Base for the motor drive that locks the plug in a home car charger. Millimetres; (x, y) from midway between its screws, y up; z forward from the socket's two bosses.

- Bosses: (±22, 0), for 2.9 tapping screws. The socket's wall ends at y −14.
- Bolt: x −3 to 4.6, y −4.7 to 13.3, z 0.2 to 5.8. Slides 7 down, guided and stopped both ways; its 4 mm nose leaves downward at x 0.
- Bolt's hand lever: x −1.4 to 2, y 6 to 9, reaches out behind.
- Motor behind: axis (10.6, 0.3), 4 mm boss, 10 mm shaft, M1.6 threads 4.5 above and below. Pinion 15.2 across, z 2.2 to 7.2.
- Switch: 13 × 6.5 × 5.8, with 2 mm holes at (−8.7, 5.05) and (−8.7, 11.55).
- Ribs on the socket keep the bolt and the switch from coming out forward; they end at z 6 over the bolt and z 6.1 over the switch.
- 28 N on the stops; 39 N backward from the bolt's top when the cable is pulled.
- Mains wires nearby; −25 to +64 °C.
- 20,000 a year.

Motor, bolt and switch only work together if their places agree, so one moulding locates all three. PBT-GF30 V0 is stiff, and its flame rating suits the mains wires nearby.

- **Plate:** 2.5 mm thick. The motor's 10 mm shaft then reaches z 7.5, just past the pinion.
- **Guides:** walls 2 mm thick and 5.8 mm high leave the bolt 0.2 mm on each side. They are interrupted for the pinion and the switch.
- **Stops:** 25 mm apart for an 18 mm bolt, which gives the 7 mm stroke. A 4.4 mm gap in the lower stop passes the nose.
- **Lever slot:** 4.2 × 11.6 mm, the lever's size plus stroke and play.
- **Switch:** two 1.85 mm pegs locate it by its holes.
- **Strength:** 39 N midway between screws 44 mm apart gives 39 × 44 / 4 = 429 N mm. Beside the slot 20.4 mm of plate remains: 429 / (20.4 × 2.5² / 6) = 20 MPa, low for this material.

The part in CadQuery (millimetres):

```python
"""Lock carrier.

Drawn from the socket's axis: the brief's datum lies here at x 0, y 38, z 6.
"""

import cadquery as cq

DRAFT = 1
PLAY = 0.2
TAP_CLEAR = 3.2
FINE_DRAFT = 0.6
BOLT_Z, BOLT_D, BOLT_W, BOLT_T, STROKE = 9, 4, 6, 5.6, 7
BOLT_Y = (33.3, 51.3)
RELEASE = (-1.4, 44, 2, 47)
MODULE = 0.8
TEETH = 17
PITCH_R, RACK_X = MODULE * TEETH / 2, 3.8
PINION_AT = (RACK_X + PITCH_R, 38.3)
CARRIER_T, CARRIER_RIB, CARRIER_Z = 2.5, 2, BOLT_Z - BOLT_T / 2 - PLAY
CARRIER_SCREWS = [(-22, 38), (22, 38)]
MOTOR_SCREWS = [(PINION_AT[0], PINION_AT[1] + y) for y in (-4.5, 4.5)]
SWITCH_AT = (-8.7, 46.3)
SWITCH_PEGS = (-3.25, 3.25)


def oblong(x0, y0, x1, y1, z, corner=0):
    """A rectangle between two corners, ready to extrude from height z."""
    plan = cq.Sketch().rect(x1 - x0, y1 - y0)
    if corner:
        plan = plan.vertices().fillet(corner).reset()
    return cq.Workplane("XY", origin=((x0 + x1) / 2, (y0 + y1) / 2, z)).placeSketch(plan)


back, top, side, rib = CARRIER_Z - CARRIER_T, BOLT_Z + BOLT_T / 2, BOLT_W / 2 + PLAY, CARRIER_RIB
low, high, tips = BOLT_Y[0] - STROKE, BOLT_Y[1], RACK_X + MODULE + PLAY
back_plane = cq.Workplane("XY", origin=(0, 0, back))
front_plane = cq.Workplane("XY", origin=(0, 0, CARRIER_Z))

carrier = (
    back_plane
    .polyline([(-16, low - rib), (16, low - rib), (26.5, 35.5), (26.5, 42),
               (16, high + 5), (-16, high + 5), (-26.5, 42), (-26.5, 35.5)])
    .close()
    .extrude(CARRIER_T)
    .edges("|Z").fillet(3)
)

walls = [(-side - rib, low - rib, -BOLT_D / 2 - PLAY, low), (BOLT_D / 2 + PLAY, low - rib, tips + rib, low),  # stop when locked
         (-side - rib, low - rib, -side, SWITCH_AT[1] - 7.5), (tips, low - rib, tips + rib, low + 3.5),  # guides
         (-side + 1.2, high, tips + rib, high + rib), (tips, high - 4, tips + rib, high + rib)]  # stop when free
for wall in walls:
    carrier = carrier.union(oblong(*wall, CARRIER_Z).extrude(top - CARRIER_Z, taper=FINE_DRAFT))

x0, y0, x1, y1 = RELEASE
carrier = carrier.cut(
    oblong(x0 - 0.4, y0 - STROKE - 0.8, x1 + 0.4, y1 + 0.8, back, 0.8).extrude(CARRIER_T, taper=-DRAFT)
)

carrier = carrier.union(
    front_plane
    .pushPoints([(SWITCH_AT[0], SWITCH_AT[1] + y) for y in SWITCH_PEGS])
    .circle(1.85 / 2)
    .extrude(top - 1 - CARRIER_Z)
)

for places, d in ((CARRIER_SCREWS, TAP_CLEAR), (MOTOR_SCREWS, 1.8), ([PINION_AT], 4.2)):
    carrier = carrier.cut(back_plane.pushPoints(places).circle(d / 2).extrude(CARRIER_T))

result = carrier
```
